A fuse's blade contact sits between two copper jaws. Copper softens when warm, so a separate spring has to keep them pressed together. Heights count from the mounting plate, widths from the plane midway between the jaws.

- Jaws: 3 mm thick, 24 mm long; gap 4.4 mm at height 72.5, where each has a 4 mm hole.
- A slot 6.5 mm wide runs through both jaws from height 33 to about 65.
- A nut and screw end fill the middle up to height 43.6; the fuse's blade comes down to 57.
- Force: about 70 N on empty jaws, 130 N when a 6 mm blade has spread them.
- It must stay on the jaws with no fuse in place, and need no fastener.
- Warm, dry air; 12,000 a year.

The force has to reach both jaws from outside, and the spring's two arms must join clear of the fuse's blade. An open ring does both: its closed side lies inside the clip, and its arms leave through the slots and come round to press from outside.

The ring is 30 mm across and centred at height 59.5. Its lowest point is then at 44.5, just clear of the screw. The strip is 6 mm wide for the 6.5 mm slots and 2 mm thick. At 130 N the bottom of the ring sees 130 x 27 / 4 mm³, about 875 MPa, which hardened spring steel bears.

Each end narrows to a nose 3 mm wide, which snaps into the jaw's 4 mm hole and keeps the ring captive. The shoulders beside the nose carry the force.

It is cut from flat strip and wrapped round a mandrel on a multi-slide, tighter than it sits, which gives the preload on empty jaws.

The model, in build123d:

```python
"""Clip spring. An open ring whose shoulders press the jaws together; a nose at each end snaps into the jaw's hole.

The origin is the ring's centre, at height 59.5 above the mounting plate. X runs across the jaws, Y up from the plate, Z along the jaws."""

from math import cos, radians, sin
from build123d import *

CLIP_T = 3
CLIP_TOP = 89
NECK_GAP, JAW_GAP = 5, 4  # the jaws lean together, so that they lie flat on the blade that spreads them
NECK_Z = 57
FLARE_L = 7
FLARE_ROOT = ((JAW_GAP + CLIP_T) / 2, CLIP_TOP - FLARE_L)
RING_D = 30
RING_T = 2
RING_W = 6
RING_WRAP = 304
RING_NOSE_W = 3
RING_NOSE_L = 1.1
DIMPLE_Z = 72.5
DIMPLE_GAP = NECK_GAP - (NECK_GAP - JAW_GAP) * (DIMPLE_Z - NECK_Z) / (FLARE_ROOT[1] - NECK_Z)
RING_LEG = ((RING_D / 2 - RING_T) * sin(radians(RING_WRAP / 2)) - DIMPLE_GAP / 2 - CLIP_T) / -cos(radians(RING_WRAP / 2))

with BuildPart() as ring:
    for leg, width in ((RING_LEG, RING_W), (RING_LEG + RING_NOSE_L, RING_NOSE_W)):
        with BuildSketch():
            with BuildLine():
                arc = CenterArc((0, 0), (RING_D - RING_T) / 2, -90, RING_WRAP / 2)
                PolarLine(arc @ 1, leg, direction=arc % 1)
            trace(line_width=RING_T)
            mirror(about=Plane.YZ)
        extrude(amount=width / 2, dir=(0, 0, 1), both=True)

result = ring.part
```
